Between two columns of boxes in a freezer rack stands an upright panel that carries the shelves on both sides. Sizes run from the middle of its front edge.

- Housing: 0.5 mm stainless channel, 154.7 mm high inside, open at the front. The back's inner face is 139.2 mm behind the front edge.
- The back has two upright slots, 10.2 × 0.7 mm, centred 57.5 mm above and below the middle.
- Three shelves a side, in level pairs, join it and bring it 3.75 N in all from full boxes. The middle pair can pull sideways with 100 N.
- The clear gap to the next upright on each side is 92.5 mm; boxes are 86 mm wide and slide in along the floor without catching.
- Melt water must pass down behind it.
- Temperature -80 to 121 °C; washed with detergent.
- Mass: 110 g at most.
- Quantity: 2,000 a year.

The boxes bring little weight, and a side pull passes mostly straight through the web from shelf to shelf, so mass decides the sheet: 0.5 mm stainless 304 gives about 97 g, where 0.8 mm would give over 150 g.

The panel is laser cut and folded into a channel 154.5 mm high, 0.2 mm under its housing. Both 12 mm flanges turn to the same side and take three spot welds each, to the top and the floor.

Two 10 mm tabs enter the slots and set its position. Their 16 mm shoulders stop on the back and set the depth. Between them the panel ends 1.7 mm short of the back, so water can run down.

The lower flange lies where boxes slide, so its front end is bevelled at 25 degrees to a 0.1 mm land. The upper one is bevelled the same way. The flanges' free corners are rounded 2 mm.

The part in build123d (millimetres):

```python
"""Divider. Origin in the middle of the web's front edge; both flanges point to -x."""

from math import radians, tan
from build123d import *

DEPTH, HEIGHT = 139.7, 155.7
THIN, THIN_R = 0.5, 0.8      # sheet of shell, dividers and shelves, and inside radius of its folds
PLAY = 0.2                   # of walls in the shell, shelves between walls and tabs in slots
FLANGE = 12                  # weld flanges of end walls and dividers
RAMP_ANGLE, RAMP_LAND = 25, 0.1  # their front ends lead a box up from the floor
GRID_DEPTH = 137.5           # dividers and shelves leave a drain gap at the back
CORNER_R = 2                 # free corners that hands and boxes meet
TAB, SHOULDER = 10, 16       # a tab in the back sets a panel's place, its shoulder the depth
DIVIDER_TAB_PITCH = 115
WELD_D, WELD_DENT = 3.5, 0.1
WELD_INSET, WELD_PITCH = 6.5, 63
WALL_HEIGHT = HEIGHT - 2 * THIN - PLAY
FRONT = -DEPTH / 2
SIDES = (-1, 1)
WELD_ROW = [-WELD_PITCH, 0, WELD_PITCH]


def weld_dents(plane, points):
    """The electrode's dents in the piece being built, on a face that lies in the plane."""
    with Locations(plane), Locations(*points):
        Cylinder(WELD_D / 2, 2 * WELD_DENT, mode=Mode.SUBTRACT)


def rear_tabs(pitch):
    """Two shouldered tabs on a panel whose front edge lies on the x axis; they end flush with the back."""
    with BuildSketch() as tabs:
        with Locations((0, GRID_DEPTH)), GridLocations(pitch, 0, 2, 1):
            Rectangle(SHOULDER, DEPTH - THIN - GRID_DEPTH, align=(Align.CENTER, Align.MIN))
            Rectangle(TAB, DEPTH - GRID_DEPTH, align=(Align.CENTER, Align.MIN))
    return tabs.sketch


def ramps(t, front):
    """What the lead-ins take off the front ends of a wall's two flanges, as (y, z)."""
    face, fall = WALL_HEIGHT / 2 - t, t - RAMP_LAND
    with BuildSketch() as wedges:
        Polygon((front, face), (front + fall / tan(radians(RAMP_ANGLE)), face), (front, face + fall), align=None)
        mirror(about=Plane.XZ)
    return wedges.sketch


mid = THIN / 2
top = WALL_HEIGHT / 2 - mid
with BuildPart() as divider:
    with BuildSketch(Plane.XZ):
        with BuildLine():
            FilletPolyline((mid - FLANGE, -top), (0, -top), (0, top), (mid - FLANGE, top), radius=THIN_R + mid)
        trace(line_width=THIN)
    extrude(amount=-GRID_DEPTH)
    fillet(divider.edges().filter_by(Axis.Z).group_by(Axis.X)[0], CORNER_R)
    extrude(Rot(Y=90) * rear_tabs(DIVIDER_TAB_PITCH), mid, both=True)
    extrude(Plane.YZ.offset(mid - FLANGE) * ramps(THIN, 0), FLANGE - THIN_R - THIN, dir=(1, 0, 0), mode=Mode.SUBTRACT)
    for s in SIDES:
        weld_dents(Plane.XY.offset(s * (top - mid)), [(mid - WELD_INSET, y - FRONT) for y in WELD_ROW])

result = divider.part
```
